- Job: cover the right navigation camera of an indoor drone against dust and knocks, and hang that corner of the camera head on its damper.
- Datum (mm): between the rotors, z 0 at the ground, nose −y; right is −x.
- Camera, carried by the bridge: barrel 11 across at x −39, z 39, front y −133.6, lens dome 0.4 further; body 11 square, back to y −119.3; views 180°.
- Bridge: front face of radius 69 about (−66, −52.5); tapped M1.6 at x −52.2, z 39; a 1.6 screw comes from behind at x −31, z 34.8.
- Damper: neck 2.6 across, 1.8 long, at (−22.4, −130.8); its ball rests on z 38.6.
- Pivot lug: outer face x −27.3, front end y −126.7; its hub, 16 across, lies inboard of it and reaches y −127.5; a 1.2 lead enters at y −119.5, z 39.5.
- Room: tilting camera to x −17.5; floodlight from x −59.2; z 30 to 48.
- Load: 3.5 N at the damper.
- 3,000 a year.

The bridge holds the camera, so this cover need not be precise or stiff, only tough and neat. Moulded PC-ABS suits that, and a hollow shell open to the rear draws straight off its core. Only the damper's hole lies across the draw; it is drilled afterwards.

The walls round the camera are about 1.5 mm thick. The lens opening is 11.4 mm, 0.2 mm clear of the barrel all round, which keeps most dust out. Beside it a rib 1.2 mm wide stands 2.2 mm ahead of the lens dome, so a flat wall touches the rib first. It costs a thin strip of the 180° view.

The rear edge is cut to the bridge's 69 mm curve. One screw goes in from the front, in a recess, and one from behind into a boss. Left solid, both places would sink: the boss would be about 5.5 mm square from its pilot hole to the front wall, and about 5 mm of plastic would lie behind the recess, above it and below it. So both are cored to walls of about 1.5 mm. A pocket 3 mm square runs into the boss from the front and stops 1.5 mm short of the pilot hole; its mouth shows beside the lens. The camera's room runs on round the other screw's recess, which is only 5 mm high to leave space for that core and still clears the 3 mm screw head. Behind the recess's 1.5 mm floor two ribs, above and below the screw, carry its pull to the bridge. Beside the pilot hole itself, over its 6 mm, 2.5 to 3 mm of plastic remains toward the outside, so a faint sink may show underneath and toward the pivot.

A tab 2 mm thick reaches inboard for the damper and stretches its 1.8 mm neck by 0.2 mm, so that it sits without play. Bending at the wall is 3.5 × 5.2 / (5.5 × 2²/6) ≈ 5 MPa; a small gusset backs it. A notch lets the pivot's lead in.

CAD program (CadQuery, mm):

```python
"""Nav housing right."""

import math
import cadquery as cq

ROTOR_X, ROTOR_Y = 66, 52.5
TILT_Y = -119.5
TILT_Z = 39.5
DAMPER_NECK = 2.6
DAMPER_GRIP = 2
DAMPER_BALL = 5.4
FRONT_DAMPER = (22.4, -130.8)
EYE_Z = 44
BAND_R = 66
BAND_T = 3
BAND_END = 55
NAV_X, NAV_Z, NAV_HALF, NAV_FRONT, NAV_IN, NAV_LENS = 39, 39, 7.9, -133.6, 27.6, 11
NAV_SCREW_X, NAV_RECESS_Y = 52.2, -125.2
NAV_BACK_SCREW = (31, 34.8)
NAV_TAB_Z = EYE_Z - DAMPER_BALL


def slope(degrees):
    return math.tan(math.radians(degrees))


def prism(x0, x1, z0, z1, start, end, draft, r=0, corners=None):
    """Extrudes a rectangle along Y from start to end, narrowing by the draft."""

    def section(inset):
        face = cq.Sketch().rect(x1 - x0 - 2 * inset, z1 - z0 - 2 * inset)
        return face.vertices(corners).fillet(r - inset).reset() if r else face

    far = section(abs(end - start) * slope(draft)).moved(cq.Location(cq.Vector(0, 0, start - end)))
    return (
        cq.Workplane("XZ", origin=((x0 + x1) / 2, start, (z0 + z1) / 2))
        .placeSketch(section(0), far)
        .loft(ruled=True)
    )


def nav_room():
    """The camera's room, which runs on round the front screw's recess"""
    front = NAV_FRONT + 1.6
    plan = (
        cq.Workplane("XY", origin=(0, 0, 20))
        .polyline([(20, -100), (20, front), (49.3, front), (56, -124.1), (56, -100)])
        .close()
        .extrude(40)
        .edges(cq.selectors.NearestToPointSelector((49.3, front, 40)))
        .fillet(4)
    )
    room = prism(NAV_IN + 1.4, 54.3, NAV_Z - 6.3, NAV_Z + 6.3, -105, front - 0.6, 0.6, 1.2).intersect(plan)
    # Walls and floor of the recess, and two ribs that carry the screw's pull to the bridge
    return (
        room.cut(prism(48.3, 62, NAV_Z - 4, NAV_Z + 4, NAV_FRONT - 1, NAV_RECESS_Y + 1.5, 2, 2.5))
        .cut(prism(50, 56, NAV_Z + 1, NAV_Z + 2.4, NAV_RECESS_Y + 1, -104, 0.6))
        .cut(prism(50, 56, NAV_Z - 2.4, NAV_Z - 1, NAV_RECESS_Y + 1, -104, 0.6))
    )


def nav_notch():
    """The way of the lead from the pivot"""
    return (
        cq.Workplane("YZ", origin=(NAV_IN - 1, 0, 0))
        .polyline([(-105, TILT_Z - 1.9), (-105, TILT_Z + 3.6), (TILT_Y - 2, TILT_Z + 1.7), (TILT_Y - 2, TILT_Z - 1.7)])
        .close()
        .extrude(3)
        .edges("|X and <Y")
        .fillet(1.4)
    )


def make_nav_housing_left():
    top, bottom, (dx, dy) = NAV_Z + NAV_HALF, NAV_Z - NAV_HALF, FRONT_DAMPER
    side = (
        cq.Workplane("YZ", origin=(20, 0, 0))
        .polyline([(-105, bottom), (-105, top), (NAV_FRONT - 1, top - 0.3), (NAV_FRONT - 1, bottom + 0.3)])
        .close()
        .extrude(40)
    )
    housing = (
        cq.Workplane("XY", origin=(0, 0, 20))
        .polyline([(NAV_IN + 0.3, -105), (NAV_IN, NAV_FRONT), (50, NAV_FRONT), (BAND_END + 0.6, -127), (BAND_END + 1, -105)])
        .close()
        .extrude(40)
        .edges(cq.selectors.NearestToPointSelector((50, NAV_FRONT, 40)))
        .fillet(6)
        .edges(cq.selectors.NearestToPointSelector((BAND_END + 0.6, -127, 40)))
        .fillet(5)
        .intersect(side)
    )

    def outer(e):
        return e.Center().x > NAV_IN + 1 and e.Center().y < -106

    housing = housing.edges().filter(lambda e: outer(e) and e.Center().z > top - 1).fillet(2.4)
    housing = housing.edges().filter(lambda e: outer(e) and e.Center().z < bottom + 1).fillet(1)
    housing = housing.cut(nav_room())

    x, z = NAV_BACK_SCREW
    housing = housing.union(
        prism(NAV_IN + 0.7, x + 2.2, bottom + 0.8, z + 2.2, NAV_FRONT + 1, -108, 0.6, 2.1, ">X and >Y")
    )
    housing = housing.cut(cq.Workplane("XZ", origin=(x, -108, z)).circle(1.3 / 2).extrude(10))
    # Pocket that cores out the boss ahead of its pilot hole
    housing = housing.cut(prism(NAV_IN + 1.4, x + 1, z - 2, z + 0.9, NAV_FRONT - 1, -119.5, 1, 0.8))

    # Damper tab with its gusset
    gusset = (
        cq.Workplane("XZ", origin=(0, NAV_FRONT + 0.9, 0))
        .polyline([
            (dx - 2.8, NAV_TAB_Z - 1),
            (NAV_IN + 1.2, NAV_TAB_Z - 1),
            (NAV_IN + 1.2, bottom + 0.4),
            (dx + 3.2, bottom + 0.4),
            (dx - 2.8, NAV_TAB_Z - 2.6),
        ])
        .close()
        .extrude(0.9)
    )
    housing = housing.union(
        prism(dx - 2.8, NAV_IN + 1, NAV_TAB_Z - DAMPER_GRIP, NAV_TAB_Z, NAV_FRONT, dy + 2.7, 0.7)
    ).union(gusset)

    # Opening that clears the lens, screw recess and lens guard
    lens = cq.Workplane("XZ", origin=(NAV_X, NAV_FRONT + 3, NAV_Z)).circle((NAV_LENS + 0.4) / 2).extrude(4)
    ring = cq.Workplane("XZ", origin=(NAV_X, NAV_FRONT + 0.3, NAV_Z)).circle(6.8).circle(6.3).extrude(1.3)
    recess = prism(49.8, 60, NAV_Z - 2.5, NAV_Z + 2.5, NAV_FRONT - 1, NAV_RECESS_Y, 2, 1)
    guard = (
        cq.Workplane("XY", origin=(0, 0, NAV_Z - 0.6))
        .polyline([(46.2, NAV_FRONT + 0.5), (48.6, NAV_FRONT - 2.6), (49.6, NAV_FRONT - 2.6), (49.6, NAV_FRONT + 1.5)])
        .close()
        .extrude(1.2)
        .edges("|Z and <Y")
        .fillet(0.4)
    )
    housing = housing.cut(lens).cut(ring).cut(recess).union(guard).cut(nav_notch())

    # All that lies behind the bridge's rear face, moved forward by the band's thickness
    behind = cq.Workplane("XY", origin=(ROTOR_X, -ROTOR_Y, 10)).circle(BAND_R + BAND_T).extrude(60)
    housing = housing.cut(behind)

    # Holes for the damper's neck and the front screw
    neck = cq.Workplane("XY", origin=(dx, dy, NAV_TAB_Z - 3)).circle(DAMPER_NECK / 2).extrude(4)
    screw = cq.Workplane("XZ", origin=(NAV_SCREW_X, NAV_RECESS_Y + 8, NAV_Z)).circle(1.8 / 2).extrude(9)
    return housing.cut(neck).cut(screw)


result = make_nav_housing_left().mirror("YZ")
```
